- Closes the cable space of a 12 kV switchgear panel. One person lifts it off, but only with the cables earthed. 1,200 a year.
- Datum: panel's middle (x), base (z), frame's front face (forward).
- Six pins with 5 mm shanks, at x = ±170, z = 300, 592 and 886, hold it in keyholes, 3 mm off the frame. It rises 13 mm to free them, 17 mm to free two 30 mm wide feet on its lower edge at x = ±110.
- Foam gaskets 18 mm wide and 4 mm thick, glued behind it at x = ±170 from z = 40 to 960, are pressed to 3 mm on the uprights.
- Sill: top z = 36, face 2 mm forward. Lintel: 2 mm behind the frame's face, between uprights 315 mm apart. Its rivets, at x = ±170, z = 930 and 972, have heads 10 mm across that stand 2 mm forward of the uprights.
- Unless earthed, a bolt's tip stands at x = 156, z = 967, 10 to 14 mm forward.
- A 2 mm thick grip lies on top, riveted at x = 0 and ±110, 13 mm forward, with heads 2 mm high. The fascia above starts at z = 985.
- Window: 80 x 140 mm, centred at x = 61, z = 637.
- Doors stand 375 mm apart.
- Dusty room, IP3X; arc pressure pushes outward.

A shallow pan folded from one 2 mm sheet gives a stiff door without long welds. DC01 steel is cut by laser, bent and powder coated, as this face is seen. It weighs about 0.424 m² x 2 mm x 7,850 kg/m³ = 6.7 kg, which one person can lift.

The pan is 373 mm wide and 23 mm deep, with 23 mm returns behind for the pins. Each kPa of arc pressure pushes it with 0.373 x 0.92 m² x 1 kPa = 343 N, which six pins and two feet share.

Its top at z = 962 is set by two neighbours. Lifted 17 mm, the grip's rivets still clear the fascia by 2 mm. Under the bolt it can rise only 5 mm, and the pins need 13.

For IP3X the top flange runs back between the uprights to 1 mm from the lintel. A lip below hangs to z = 28, 1 mm before the sill, and laps it by 8 mm. Top and bottom flanges cap the side folds. Behind the returns the foam gaskets fill the 3 mm to the uprights, which would else let a 2.5 mm wire in.

The window's hole is 82.5 x 142.5 mm.

The part in FreeCAD (millimetres):

```python
"""Ring door. The origin lies in its front face, level with the panel's base."""

import math
import FreeCAD as App
import Part
from FreeCAD import Vector

WIDTH = 375
HALF = WIDTH / 2
SHEET = 2  # walls and doors; sheet is bent at an inside radius of its thickness
BEND = 2 * SHEET
RIVET_HOLE = 4.9
UPRIGHT_W = 30
UPRIGHT_X = 170  # the line of holes in the uprights
DOOR_OUT, DOOR_GAP, DOOR_Z, DOOR_RETURN = 26, 3, (42, 962), 23
DOOR_HALF = HALF - 1
DOOR_APRON, DOOR_TABS = 28, ((HALF - UPRIGHT_W - 1, 1), (UPRIGHT_X - 6, -1))  # IP3X: its lip laps the sill down to here; half width and reach of its top flange
HOOK_Z = (300, 592, 886)
HOOK_SHANK = 5
GRIP_RIVET_X = (-110, 0, 110)
GRIP_RIVET_OUT = 13
WINDOW_X, WINDOW_Z, WINDOW_W, WINDOW_H = 61, (637, 365), 80, 140
WINDOW_STEP = 2.5


def both_sides(x, others):
    return [(u * x, v) for u in (-1, 1) for v in others]


def outline(points):
    """A polygonal face in x, y; a third number rounds that corner."""
    corners = []
    for before, here, after in zip([points[-1], *points[:-1]], points, [*points[1:], points[0]]):
        at, r = Vector(*here[:2]), here[2] if len(here) > 2 else 0
        if not r:
            corners.append((at,))
            continue
        u, v = (Vector(*before[:2]) - at).normalize(), (Vector(*after[:2]) - at).normalize()
        half = math.acos(u.dot(v)) / 2
        corners.append((at + u * (r / math.tan(half)), at + (u + v).normalize() * (r / math.sin(half) - r), at + v * (r / math.tan(half))))
    edges = []
    for corner, following in zip(corners, [*corners[1:], corners[0]]):
        if len(corner) == 3:
            edges.append(Part.Arc(*corner).toShape())
        if (following[0] - corner[-1]).Length > 1e-6:
            edges.append(Part.LineSegment(corner[-1], following[0]).toShape())
    return Part.Face(Part.Wire(edges))


def block(x, y, z):
    return Part.makeBox(x[1] - x[0], y[1] - y[0], z[1] - z[0], Vector(x[0], y[0], z[0]))


def flange(a, b, inward, rise, leg, t=SHEET, r=SHEET):
    """A square bend and its leg. a to b is the outer corner's line; the sheet that it joins lies inward of it."""
    section = outline([(r + t, 0), (r + t, t), (t, t, r), (t, leg), (0, leg), (0, 0, r + t)])
    section.Placement = App.Placement(a, App.Rotation(inward, rise, inward.cross(rise), "XYZ"))
    return section.extrude(b - a)


windows = WINDOW_Z[:1]

edge, end, deep = DOOR_HALF - DOOR_RETURN, DOOR_HALF - BEND, DOOR_OUT - DOOR_GAP
inner = DOOR_HALF - SHEET

section = outline([
    (-edge, deep), (-DOOR_HALF, deep, BEND), (-DOOR_HALF, 0, BEND),
    (DOOR_HALF, 0, BEND), (DOOR_HALF, deep, BEND), (edge, deep),
    (edge, deep - SHEET), (inner, deep - SHEET, SHEET), (inner, SHEET, SHEET),
    (-inner, SHEET, SHEET), (-inner, deep - SHEET, SHEET), (-edge, deep - SHEET),
])
section.translate(Vector(0, 0, DOOR_Z[0] + BEND))
panel = section.extrude(Vector(0, 0, DOOR_Z[1] - DOOR_Z[0] - 2 * BEND))

folds = []
for z, inward in zip(DOOR_Z, (1, -1)):
    folds.append(flange(Vector(-end, 0, z), Vector(end, 0, z), Vector(0, 0, inward), Vector(0, 1, 0), deep - BEND))
folds.append(flange(Vector(-end, deep, DOOR_Z[0] + SHEET), Vector(end, deep, DOOR_Z[0] + SHEET), Vector(0, -1, 0), Vector(0, 0, -1), DOOR_Z[0] + SHEET - DOOR_APRON))
folds.append(block((-DOOR_HALF, DOOR_HALF), (BEND, deep - BEND), (DOOR_Z[0], DOOR_Z[0] + SHEET)))  # IP3X: bottom and top cap the sides, and leave no gap over 2
for half, y in ((DOOR_HALF, -DOOR_GAP), *DOOR_TABS):
    folds.append(block((-half, half), (BEND, DOOR_OUT + y), (DOOR_Z[1] - SHEET, DOOR_Z[1])))
door = panel.multiFuse(folds).removeSplitter()

cuts = []
w, h = WINDOW_W + WINDOW_STEP, WINDOW_H + WINDOW_STEP
for z in windows:
    window = block((WINDOW_X - w / 2, WINDOW_X + w / 2), (0, SHEET), (z - h / 2, z + h / 2))
    cuts.append(window.makeFillet(3, [e for e in window.Edges if abs(e.Length - SHEET) < 1e-6]))
for x, z in both_sides(UPRIGHT_X, HOOK_Z):
    cuts.append(Part.makeCylinder((HOOK_SHANK + 0.1) / 2, SHEET, Vector(x, deep - SHEET, z), Vector(0, 1, 0)))
for x in GRIP_RIVET_X:
    cuts.append(Part.makeCylinder(RIVET_HOLE / 2, SHEET, Vector(x, DOOR_OUT - GRIP_RIVET_OUT, DOOR_Z[1] - SHEET)))

result = door.cut(cuts).removeSplitter()
Part.show(result)
```
